A plastic track wheel, 10 mm wide, has a 12.9 mm bore with a flanged ball bearing pressed in from each side. Each bearing is 5 x 13 x 4 mm, with a 1 mm flange and an inner ring 7.6 mm across. We need the part that sits between the two inner rings, 10,000 a year.

An M5 bolt later passes through and squeezes the rings together with 750 N. That force must go through your part and not through the balls.

Take the wheel's inner face as datum. The first bearing is seated to its flange, so its ring ends 3 mm in. The second bearing's flange must stop 0.2 mm short of the wheel's other face. The wheel is put together before the bolt is at hand, and the bolt must then find its way through. The bearings have shields, set back 0.35 mm from the rings' faces, which may not be touched.

The length follows from the stack: 10 - 3 - 3 + 0.2 = 4.2 mm. The second bearing then stops on the sleeve and not on its flange, and the balls are spared.

The ends are 7.5 mm across, just inside the 7.6 mm rings, and the set-back shields stay clear even if the sleeve sits a little off centre. After the bore's 0.4 mm countersink, 15.9 mm² of end face is left, and 750 N makes 47 MPa. A plastic sleeve would creep under that. Free-cutting brass holds it and turns quickly from bar, which counts at 10,000 a year.

A plain tube would drop to the bottom of the bore before the bolt arrives. A collar of 12.4 mm keeps this one within 0.25 mm of the axis. The collar stops 1 mm short of each end, clear of the outer rings. The bore is 5.2 mm, and its countersinks lead the bolt in.

CAD program (FreeCAD, mm):

```python
"""Bearing sleeve. z = 0 is its end on the first bearing's ring, 3 mm in from the wheel's inner face; z runs toward the second bearing."""

import FreeCAD as App
import Part
from FreeCAD import Vector

WHEEL_W = 10
BEARING_W = 4
BEARING_LIP = 1
FLANGE_GAP = 0.2  # under the outer bearing's flange, so that the bolt clamps the sleeve and not the balls
SLEEVE_D, SLEEVE_BORE, SLEEVE_L = 7.5, 5.2, WHEEL_W - 2 * (BEARING_W - BEARING_LIP) + FLANGE_GAP
SLEEVE_COLLAR, SLEEVE_STEP, SLEEVE_LEAD_IN = 12.4, 1, 0.4  # the collar keeps the sleeve on the wheel's axis until the bolt is in
EDGE_BREAK = 0.3


def circles(shape, radius):
    return [e for e in shape.Edges if isinstance(e.Curve, Part.Circle) and abs(e.Curve.Radius - radius) < 1e-4]


sleeve = Part.makeCylinder(SLEEVE_D / 2, SLEEVE_L)
collar = Part.makeCylinder(SLEEVE_COLLAR / 2, SLEEVE_L - 2 * SLEEVE_STEP, Vector(0, 0, SLEEVE_STEP))
sleeve = sleeve.fuse(collar).removeSplitter()
sleeve = sleeve.makeChamfer(EDGE_BREAK, circles(sleeve, SLEEVE_COLLAR / 2))
sleeve = sleeve.cut(Part.makeCylinder(SLEEVE_BORE / 2, SLEEVE_L))
sleeve = sleeve.makeChamfer(SLEEVE_LEAD_IN, circles(sleeve, SLEEVE_BORE / 2))

result = sleeve
Part.show(result)
```
